This base holds the fingers and motor of a robot claw, which an instructor swaps with one hand tool. Measure from the wrist pivot, x forward, z up. The wrist's front face is at x = 35, with a dovetail rail 10 mm wide at its root, 14 at its crest and 3.5 deep, from z = -4.7 to a flat top at 14.

Two fingers turn on M3 screws at x = 52.5, y = ±9.5, their top faces at z = -6.1. A micro servo points its shaft down at x = 70.1, y = 0. Its case is 22.8 x 12.2 mm, centred on x = 64.8, with ears 32.3 mm long, their lower faces at z = -0.8 and holes 27.8 mm apart. Its pinion needs a true 20 mm to the left finger's pivot. The piece held weighs 150 g, at x = 93.5. Build 300 a year.

Quick exchange and a true gear distance shape this base. It is a PLA plate 6.5 mm thick with a block at the back, printed plate down.

The block has a dovetail groove that is loose at its mouth and close under its roof, so the claw drops on easily and centres itself. The roof rests on the rail's top and takes the weight. One M3 screw through the block's front bears on the rail's crest and draws the flanks tight. Its nut goes in from the groove and can't fall out once the claw is on.

The servo's case sits in a 23 x 12.4 mm window, only 0.2 mm larger than itself, which fixes the 20 mm to the finger. The ears are let into the plate.

The finger holes are reamed to 3.03 mm in one jig, and a shallow slot sinks the screw heads by 1 mm.

CAD program (CadQuery, mm):

```python
"""Claw base."""

import math
import cadquery as cq

PUSH_FIT = 0.2  # across a printed seat that locates a part
M3_BORE = 3.03  # reamed, for the fingers' screws
M3_CLEAR = 3.4
M3_HEAD_BORE = 6.2
NUT_PLAY = 0.25  # across the flats of a pocket
NUT = {3: (5.5, 2.4, 4), 4: (7, 3.2, 5), 6: (10, 5.2, 7)}
SERVO_PLAY = 0.5
MICRO_L, MICRO_W = 22.8, 12.2
MICRO_NOSE = 6.1
MICRO_MID = MICRO_NOSE - MICRO_L / 2
MICRO_EARS, MICRO_EAR_T = 32.3, 2.5
MICRO_HOLES = [(MICRO_MID + x * 27.8 / 2, 0) for x in (-1, 1)]
BRACKET_FRONT = 35
RAIL_DEPTH, RAIL_ROOT, RAIL_CREST, RAIL_TOP = 3.5, 5, 7, 14  # dovetail of the quick release
RAIL_PLAY = (0.4, 0.1)  # at the groove's mouth and under its roof
BLOCK_HALF, BLOCK_BACK, BLOCK_FRONT, BLOCK_TOP = 12, BRACKET_FRONT + 0.1, 43.8, 16
LOCK_Z = 11.5
LOCK_NUT_X = BLOCK_FRONT - 2.4
CLAW_Z, CLAW_FRONT = (-6, 0.5), 82.4
CLAW_MODULE = 1
FINGER_TEETH = 19
DRIVEN_TEETH = 31
DRIVE_TEETH = 9
FINGER_X, FINGER_Y = 52.5, CLAW_MODULE * FINGER_TEETH / 2
MICRO_X = FINGER_X + math.sqrt((CLAW_MODULE * (DRIVEN_TEETH + DRIVE_TEETH) / 2) ** 2 - FINGER_Y ** 2)
MICRO_Z = CLAW_Z[1] + 1.2
FINGER_SCREW_Z = CLAW_Z[1] - 1


def spot(radius, degrees, about=(0, 0)):
    return about[0] + radius * math.cos(math.radians(degrees)), about[1] + radius * math.sin(math.radians(degrees))


def contour(circles, z):
    """The outline that a taut band makes round circles (x, y, r), taken anticlockwise, at height z."""
    spans = []
    for (ax, ay, ar), (bx, by, br) in zip(circles, circles[1:] + circles[:1]):
        out = math.degrees(math.atan2(by - ay, bx - ax) - math.acos((ar - br) / math.hypot(bx - ax, by - ay)))
        spans.append((spot(ar, out, (ax, ay)), spot(br, out, (bx, by)), out))
    outline = cq.Workplane("XY", origin=(0, 0, z)).moveTo(*spans[-1][1])
    for (x, y, r), (_, _, before), (leave, reach, after) in zip(circles, spans[-1:] + spans, spans):
        sweep = (after - before) % 360
        outline = outline.threePointArc(spot(r, before + sweep / 2, (x, y)), leave).lineTo(*reach)
    return outline.close()


def dovetail(play=0.0):
    back, front = BRACKET_FRONT - 0.01, BRACKET_FRONT + RAIL_DEPTH + play
    return [(back, -RAIL_ROOT - play), (front, -RAIL_CREST - 1.5 * play), (front, RAIL_CREST + 1.5 * play), (back, RAIL_ROOT + play)]


low, high = CLAW_Z
base = contour(
    [
        (BLOCK_BACK + 1, -BLOCK_HALF + 1, 1),
        (FINGER_X, -FINGER_Y, 5),
        (CLAW_FRONT - 5, -4, 5),
        (CLAW_FRONT - 5, 4, 5),
        (FINGER_X, FINGER_Y, 5),
        (BLOCK_BACK + 1, BLOCK_HALF - 1, 1),
    ],
    low,
).extrude(high - low)
block = (
    cq.Workplane("XY", origin=(BLOCK_BACK, 0, low))
    .box(BLOCK_FRONT - BLOCK_BACK, 2 * BLOCK_HALF, BLOCK_TOP - low, centered=(False, True, False))
    .edges("|Z and <X").fillet(1)
    .edges("|Z and >X").fillet(2.5)
    .faces(">Z").edges().chamfer(0.6)
)

# the finished claw drops over the bracket's dovetail until the groove's roof rests on it, so that its load keeps it seated
groove = (
    cq.Workplane("XY", origin=(0, 0, low))
    .polyline(dovetail(RAIL_PLAY[0])).close()
    .workplane(offset=RAIL_TOP - low)
    .polyline(dovetail(RAIL_PLAY[1])).close()
    .loft()
)

# the lock screw bears on the rail's crest and draws the flanks tight; its nut goes in from the groove
seat = cq.Workplane("YZ", origin=(LOCK_NUT_X, 0, LOCK_Z))
lock_nut = seat.polygon(6, 2 * (NUT[3][0] + NUT_PLAY) / math.sqrt(3)).extrude(BRACKET_FRONT - LOCK_NUT_X)
lock_screw = seat.circle(M3_CLEAR / 2).extrude(BLOCK_FRONT - LOCK_NUT_X)

base = base.union(block).cut(groove).cut(lock_nut).cut(lock_screw)

# seat and window of the micro servo; the window fixes the gears' centre distance
base = (
    base.copyWorkplane(cq.Workplane("XY", origin=(0, 0, high)))
    .pushPoints([(MICRO_X + MICRO_MID, 0)])
    .rect(MICRO_EARS + 0.7, MICRO_W + SERVO_PLAY)
    .cutBlind(MICRO_Z - MICRO_EAR_T - high)
    .pushPoints([(MICRO_X + MICRO_MID, 0)])
    .rect(MICRO_L + PUSH_FIT, MICRO_W + PUSH_FIT)
    .cutBlind(low - high)
    .pushPoints([(MICRO_X + x, y) for x, y in MICRO_HOLES])
    .circle(0.65)
    .cutBlind(low - high)
    .pushPoints([(FINGER_X, hand * FINGER_Y) for hand in (1, -1)])
    .circle(M3_BORE / 2)
    .cutBlind(low - high)
    .pushPoints([(FINGER_X, 0)])
    .slot2D(2 * FINGER_Y + M3_HEAD_BORE, M3_HEAD_BORE, 90)
    .cutBlind(FINGER_SCREW_Z - high)
)

result = base
```
